- In a hydraulic counterbalance, oil at up to 215 bar stands on the rod side of this piece; the other side is open to air.
- It runs in a honed steel barrel of 56 mm bore, 211 mm stroke, at up to 0.34 m/s.
- Datum: the end face of the 32 mm rod. The rod has an M16 thread in its end, and an O-ring in a groove 4 to 8 mm from it that needs a bore to seal in.
- Room along the axis: 17 mm ahead of the datum, over the rod, and 37 mm behind it.
- Load: 36 kN, pushing it off the rod's end.
- Quantity: 400 a year.

Bronze can run directly on the honed steel, so the piston needs no separate guide rings. It is turned from phosphor bronze, 55.9 mm in diameter and 42 mm long: 12 mm over the rod and 30 mm behind it, inside the room on both sides.

- **Rod seat:** 32.04 mm bore, 12 mm deep, which covers the rod's O-ring. A small cone at its mouth leads the ring in.
- **Screw:** an M16 screw pulls the piston onto the rod's end through a 10 mm web. Under 36 kN the web sees a shear of 36,000 / (π × 28 × 10) = 41 MPa at the washer's edge.
- **Recess:** 30 mm wide and 20 mm deep from behind. It takes a 28 mm hardened washer, which spreads the load on the bronze, and hides the screw's head.
- **Seal groove:** 46 mm in diameter and 7.5 mm wide, for a 7 mm lip seal. Lands of 14 and 20.5 mm guide the piston on either side.

The model, in build123d:

```python
"""Piston. Its rear face lies at z = 0; the rod's end face, the brief's datum, is at z = 30, and the rod runs from there toward +z."""

import math
from collections import namedtuple
from build123d import *

EYE = "eye"  # an outline's node is (a, b, corner radius), or (a, b, radius, EYE): a circle that the outline wraps
LEAD_IN = 0.8  # chamfer at both ends of a turned contour, unless others are named
SHORT_LEAD = (1.2, 2)
METRIC = {3: (0.5, 3.4, 5.5, 2.5), 4: (0.7, 4.5, 7, 3), 5: (0.8, 5.5, 8.5, 4), 6: (1, 6.6, 10, 5), 8: (1.25, 9, 13, 6),
          10: (1.5, 11, 16, 8), 12: (1.75, 13.5, 18, 10), 16: (2, 17.5, 24, 14), 20: (2.5, 22, 30, 17)}
Turned = namedtuple("Turned", "outer inner", defaults=((),))  # (radius, z) with z rising
CYLINDER_BORE = 56
ROD_D = 32
PISTON_L = 42
SEAL_ROOM = 0.5
PISTON_SEAT = 12
PISTON_RECESS = 20
PISTON_SEAL = (46, 14, 7)  # groove diameter, its start from the rear face, the seal's width; the groove is wider by SEAL_ROOM


def outline(nodes, grow=0.0):
    """A closed wire of lines and tangent arcs through nodes that run counter-clockwise, moved outward by grow."""
    unit = lambda a: Vector(math.cos(a), math.sin(a))
    spots = [(Vector(n[0], n[1]), n[2] if EYE in n else 0) for n in nodes]
    normals = [math.atan2((b - a).Y, (b - a).X) - math.acos((ra - rb) / (b - a).length) for (a, ra), (b, rb) in zip(spots, spots[1:] + spots[:1])]
    bends = []
    for node, (centre, r), before, after in zip(nodes, spots, normals[-1:] + normals, normals):
        turn = (after - before) % math.tau
        if not r:
            turn -= math.tau * (turn > math.pi)
            r = math.copysign(node[2], turn)
            centre -= unit(before + turn / 2) * ((r or -grow) / math.cos(turn / 2))
        bends.append([centre + unit(before + turn * f) * (r + grow) for f in (0, 0.5, 1)] if r else [centre])
    edges = []
    for bend, following in zip(bends, bends[1:] + bends[:1]):
        if len(bend) > 1:
            edges.append(Edge.make_three_point_arc(*bend))
        edges.append(Edge.make_line(bend[-1], following[0]))
    return Wire(edges)


def box_nodes(a0, b0, a1, b1, r=0):
    return [(a0, b0, r), (a1, b0, r), (a1, b1, r), (a0, b1, r)]


def lathed(nodes, place=Location()):
    """A section of (radius, z, corner radius) revolved about a place's z."""
    return Solid.revolve(Plane.XZ * Face(outline([(*n, 0)[:3] for n in nodes])), 360, Axis.Z).moved(place)


def tube(bore, od, z0, z1, place=Location()):
    return lathed(box_nodes(bore / 2, z0, od / 2, z1), place)


def turned(shape):
    inner = shape.inner or [(0, shape.outer[0][1]), (0, shape.outer[-1][1])]
    return lathed([*shape.outer, *reversed(inner)])


def steps(*rounds, start=0, ends=(LEAD_IN, LEAD_IN), inside=False):
    """A turned contour from (diameter, z at its end) steps, with a chamfer at each end, and at the end of a step that names one. A chamfer is one size, or (across, along)."""
    points, sign = [], 1 if inside else -1
    for k, (d, end, *own) in enumerate(rounds):
        chamfers = (0 if k else ends[0], ends[1] if k == len(rounds) - 1 else (*own, 0)[0])
        (a0, l0), (a1, l1) = (c if isinstance(c, tuple) else (c, c) for c in chamfers)
        points += [*([(d / 2 + sign * a0, start)] if a0 else []), (d / 2, start + l0), (d / 2, end - l1), *([(d / 2 + sign * a1, end)] if a1 else [])]
        start = end
    return points


PISTON = Turned(steps((CYLINDER_BORE - 0.1, PISTON_L)), steps((30, PISTON_RECESS), (METRIC[16][1], PISTON_L - PISTON_SEAT), (ROD_D + 0.04, PISTON_L), ends=(0.5, SHORT_LEAD), inside=True))

groove, start, wide = PISTON_SEAL
with BuildPart() as piston:
    add(turned(PISTON))
    add(tube(groove, CYLINDER_BORE + 2, start, start + wide + SEAL_ROOM), mode=Mode.SUBTRACT)

result = piston.part
```
